Refrigerant at up to 28 bar has to cool the lower wall of a steel centrifuge bowl, 432 mm across outside. Design the first length of its evaporator, soldered to the wall from 33 to 113 mm above the bowl's floor. Refrigerant must enter at the lowest point.

Coordinates start at the bowl's axis and inner floor, x to the right, y to the rear. The expansion valve's socket takes an 8 mm tube, 10 mm deep; the tube's end lies at x −274, y 64, z 173. The second length continues upward from x −220, y 0, z 113. A 5.8 mm inner sleeve joins the two.

A guard of 470 mm inside diameter surrounds the bowl. Bowl and tube are lowered into it together, so the inlet can cross it only through a 26 mm notch at y 64, open at the top edge and with its floor at z 155. 600 a year.

Copper conducts well, solders to the bowl and brazes to the valve, so I bend this length from 8 mm copper tube with a 1 mm wall. At 28 bar the wall carries 2.8 × 6 / (2 × 1) = 8.4 MPa, well under the 40 MPa or so at which soft copper yields.

Four turns on a radius of 220 mm touch the bowl's wall. They climb 20 mm a turn, so no point of the wall between them is more than 10 mm from a soldered line.

The inlet starts at z 173 and is already bending down as it crosses the guard's notch, where its centre line falls from about z 171 to 167. It runs down outside the turns and joins the first one at z 33. Turns and riser share the 19 mm between bowl and guard: the riser clears the turns by about 1 mm and the guard by about 2 mm. Its bends have a radius of 20 mm, 2.5 times the tube's diameter.

The part in CadQuery (millimetres):

```python
"""Lower evaporator. The origin is on the bowl's axis, 212 mm below its inner floor."""

from math import cos, radians, sin
import cadquery as cq

CX = 89
BOWL_R = 215
BOWL_T = 1
COIL_D, COIL_PITCH, COIL_TURNS, COIL_Z, RISER, TAIL_X = 8, 20, 7, 245, 64, -185
COIL_JOINT = 4  # turns that one length of tube gives
COIL_R, TAIL_Z = BOWL_R + BOWL_T + COIL_D / 2, COIL_Z + COIL_PITCH * COIL_TURNS
PIPE_BEND = 2.5  # diameters


def polar(radius, angle):
    return radius * cos(radians(angle)), radius * sin(radians(angle))


def coil_point(angle):
    return cq.Vector(*polar(COIL_R, 180 + angle), COIL_Z + COIL_PITCH * angle / 360)


COIL_IN = [(TAIL_X - CX, RISER, TAIL_Z), (-COIL_R, RISER, TAIL_Z), (-COIL_R, RISER, COIL_Z), (-COIL_R, 0, COIL_Z)]

inlet = cq.Wire.makePolygon([cq.Vector(*p) for p in COIL_IN]).fillet(PIPE_BEND * COIL_D)
coil = [
    cq.Edge.makeThreePointArc(coil_point(start), coil_point(start + 30), coil_point(start + 60))
    for start in range(0, 360 * COIL_JOINT, 60)
]
path = cq.Wire.assembleEdges(inlet.Edges() + coil)

result = (
    cq.Workplane(cq.Plane(COIL_IN[0], normal=(1, 0, 0)))
    .circle(COIL_D / 2)
    .circle(COIL_D / 2 - 1)
    .sweep(path, transition="transformed", clean=False)
)
```
